We need the driving crank of a robot's knee, 40 a year. It sits on a gear output and pushes a rod that bends the shin.

Take the output face as zero, outward positive. The output has a 50 mm pilot bore, 2.5 deep, and eight M5 threads on a 70 mm circle, which take 8 mm of screw. The rod's eye is a spherical bearing with a bore of 15 and a ball 12 wide; its centre runs at 52 mm radius. A 3.3 mm end plate with a countersunk M5 x 12 screw holds the ball on. The rod is 11 thick and sweeps across the crank's outer face. A cover's wall stands at 25 mm.

The drive gives 310 N m at its peak. At the ends of travel the rod lies only 22.4 degrees from the crank's line, so the eye carries 15.6 kN. It runs dry, indoors.

The room decides the thickness. Ball and end plate take 15.3 of the 25 mm, so a 9 mm crank leaves 0.7 mm to the cover.

Pin and crank are one piece, since a pressed pin would have only 9 mm to hold in. The pin is 14.96 across. With the load 6 mm from its root it sees 15,600 x 6 / 329 = 285 MPa, which calls for 42CrMo4 steel. It is 11.9 long, 0.1 shorter than the ball, so the end plate clamps the ball and not the pin. The M5 thread stops short of the root, where the bending is greatest. In a sharp corner there, repeated peaks would start a crack, so the root has a radius of 0.3 mm, which the chamfer of the ball's bore clears.

The eight screw heads sink 5 mm to lie flush under the passing rod, with 4 mm left beneath them. A 2 mm spigot centres the crank, and a 45 mm hole in the hub saves weight. It is milled in two set-ups and blackened, which leaves the fits as they are.

The model, in FreeCAD:

```python
"""Knee crank. The output face lies at x = -6, and outward is -x. The arm points to -y, and the pin at its end to -x."""

import math
import FreeCAD as App
import Part
from FreeCAD import Vector

KNEE_CRANK = 52
KNEE_FACE = -6  # output of the knee module, from the leg's middle plane
LEAD = 0.5  # lead-in chamfer
PLAY = 0.04  # taken off a pilot that slides into its bore
PITCH, CORE, CLEAR, WIDE = 0.8, 4.2, 5.5, 9.4  # M5


def polar(radius, angle):
    return radius * math.cos(math.radians(angle)), radius * math.sin(math.radians(angle))


def bolt_circle(diameter, count):
    return [polar(diameter / 2, (k + 0.5) * 360 / count) for k in range(count)]


def holes(diameter, points, start, end):
    """Cylinders along x, at points (y, z)."""
    return [Part.makeCylinder(diameter / 2, end - start, Vector(start, y, z), Vector(1, 0, 0)) for y, z in points]


def spigot(diameter, root, tip, y=0):
    """A pilot with a lead-in at its tip."""
    way = Vector(math.copysign(1, tip - root), 0, 0)
    length = abs(tip - root) - LEAD
    base = Vector(root, y, 0)
    body = Part.makeCylinder(diameter / 2, length, base, way)
    return body.fuse(Part.makeCone(diameter / 2, diameter / 2 - LEAD, LEAD, base + way * length, way))


BOLTS = (5, 8, 70, 8)  # size, engaged length, circle and count of the output screws
RECESS = 50  # pilot bore in the output
OUTPUT_LENGTH = 12  # length of the output screws
CRANK_FACE = KNEE_FACE - 9
ROD_EYE = (15, 26, 12)
CRANK_WASHER = (20, 3.3)
PIN_ROOT = 0.3  # radius at the pin's root; the chamfer of the ball's bore clears it
CRANK_SCREW = (5, 12)  # size, length
PIN_TIP = CRANK_FACE - ROD_EYE[2] + 0.1

# The outline runs anticlockwise round the hub and the pin's end
hub, end = 41.5, 14
angle = 180 - math.degrees(math.acos((hub - end) / KNEE_CRANK))
hub_y, hub_z = polar(hub, angle)
end_y, end_z = polar(end, angle)
hub_low, hub_high = Vector(CRANK_FACE, hub_y, -hub_z), Vector(CRANK_FACE, hub_y, hub_z)
end_high, end_low = Vector(CRANK_FACE, end_y - KNEE_CRANK, end_z), Vector(CRANK_FACE, end_y - KNEE_CRANK, -end_z)
outline = Part.Wire([
    Part.Arc(hub_low, Vector(CRANK_FACE, hub, 0), hub_high).toShape(),
    Part.LineSegment(hub_high, end_high).toShape(),
    Part.Arc(end_high, Vector(CRANK_FACE, -KNEE_CRANK - end, 0), end_low).toShape(),
    Part.LineSegment(end_low, hub_low).toShape(),
])
crank = Part.Face(outline).extrude(Vector(KNEE_FACE - CRANK_FACE, 0, 0))

# Pilot and screw holes on the module's output
crank = crank.fuse(spigot(RECESS - PLAY, KNEE_FACE, KNEE_FACE + 2)).removeSplitter()
spots = bolt_circle(BOLTS[2], BOLTS[3])
head = KNEE_FACE - (OUTPUT_LENGTH - BOLTS[1])
crank = crank.cut(holes(CLEAR, spots, head - 1, KNEE_FACE + 1))
crank = crank.cut(holes(WIDE, spots, CRANK_FACE - 1, head))
crank = crank.cut(holes(RECESS - 5, [(0, 0)], CRANK_FACE - 1, KNEE_FACE + 3))

# Pin for the rod eye
pin = ROD_EYE[0] - PLAY
crank = crank.fuse(spigot(pin, CRANK_FACE, PIN_TIP, -KNEE_CRANK)).removeSplitter()
rims = [e for e in crank.Edges if type(e.Curve) is Part.Circle and abs(e.Curve.Radius - pin / 2) < 0.01]
crank = crank.makeFillet(PIN_ROOT, [e for e in rims if e.CenterOfMass.x > CRANK_FACE - 1])  # not the rim at the pin's tip

# The tap goes one and a half pitches past the screw's tip
grip = PIN_TIP - (CRANK_FACE - ROD_EYE[2] - CRANK_WASHER[1])
depth = math.ceil(2 * (CRANK_SCREW[1] - grip + 1.5 * PITCH)) / 2
crank = crank.cut(holes(CRANK_SCREW[0], [(-KNEE_CRANK, 0)], PIN_TIP - 0.1, PIN_TIP + depth))
crank = crank.cut(holes(CORE, [(-KNEE_CRANK, 0)], PIN_TIP - 0.1, PIN_TIP + depth + 2 * PITCH))

result = crank
Part.show(result)
```
